Each of a toy drone's four motor pods gets a round trim piece under the rotor that must read as polished metal and shield the bearing below, 800,000 a year. The pod's flat top is 18.9 mm across and has two 1.68 mm holes, 5.4 mm either side of the rotor axis, through a roof about 1 mm thick. A rotor sleeve 3.8 mm in diameter turns through the middle at up to 8,100 rpm, and the rotor's underside runs 2.4 mm above the pod and can drop by 0.15 mm.

A metallic look at almost no weight means plated plastic. ABS takes chrome well, and 10 µm is enough for the look.

The cap is 18.4 mm across, just inside the pod's edge. It is 1.9 mm high, which leaves 0.35 mm under the rotor at its lowest. The centre hole is 4.5 mm at its narrowest, so the sleeve turns free, and only a ring-shaped gap of about 0.35 mm leads down to the bearing.

Two 1.6 mm pegs locate the cap in the pod's holes, and glue holds it. The pegs and the underside are masked during plating, because the glue should grip the ABS and not the chrome.

The top is dished to 1.2 mm between a rounded outer rim and a collar, with four curved slots in the dish. Everything draws straight from a mould parted at the underside.

The part in CadQuery (millimetres):

```python
"""Pod cap."""

import math
import cadquery as cq

STOUT = 1.2
CAP_R, CAP_H, CAP_PEG, CAP_PEG_Y = 9.2, 1.9, 1.6, 5.4
HUB_SLEEVE = 3.8
SLOT_R, SLOT_W = 5.8, 1.7


def polar(r, degrees):
    a = math.radians(degrees)
    return (r * math.cos(a), r * math.sin(a))


cap = (
    cq.Workplane("XZ")
    .polyline([
        (CAP_R - 1.5, CAP_H), (CAP_R - 2.2, STOUT), (4.6, STOUT), (3.2, CAP_H), (HUB_SLEEVE / 2 + 0.4, CAP_H),
        (HUB_SLEEVE / 2 + 0.35, 0), (CAP_R, 0), (CAP_R - 0.02, 0.5),
    ])
    .radiusArc((CAP_R - 1.5, CAP_H), -1.55)
    .close()
    .revolve(360, (0, 0, 0), (0, 1, 0))
)

# four curved slots with round ends
r_in, r_out = SLOT_R - SLOT_W / 2, SLOT_R + SLOT_W / 2
slots = cq.Workplane("XY")
for k in range(4):
    a0, a1 = 90 * k + 28, 90 * k + 62
    mid = (a0 + a1) / 2
    slots = (
        slots.moveTo(*polar(r_in, a0))
        .threePointArc(polar(r_in, mid), polar(r_in, a1))
        .tangentArcPoint(polar(r_out, a1), relative=False)
        .threePointArc(polar(r_out, mid), polar(r_out, a0))
        .tangentArcPoint(polar(r_in, a0), relative=False)
        .close()
    )
cap = cap.cut(slots.extrude(CAP_H))

pegs = (
    cq.Workplane("XY", origin=(0, 0, -1.6))
    .pushPoints([(0, CAP_PEG_Y), (0, -CAP_PEG_Y)])
    .circle(CAP_PEG / 2)
    .extrude(1.6 + 0.2)
)

result = cap.union(pegs)
```
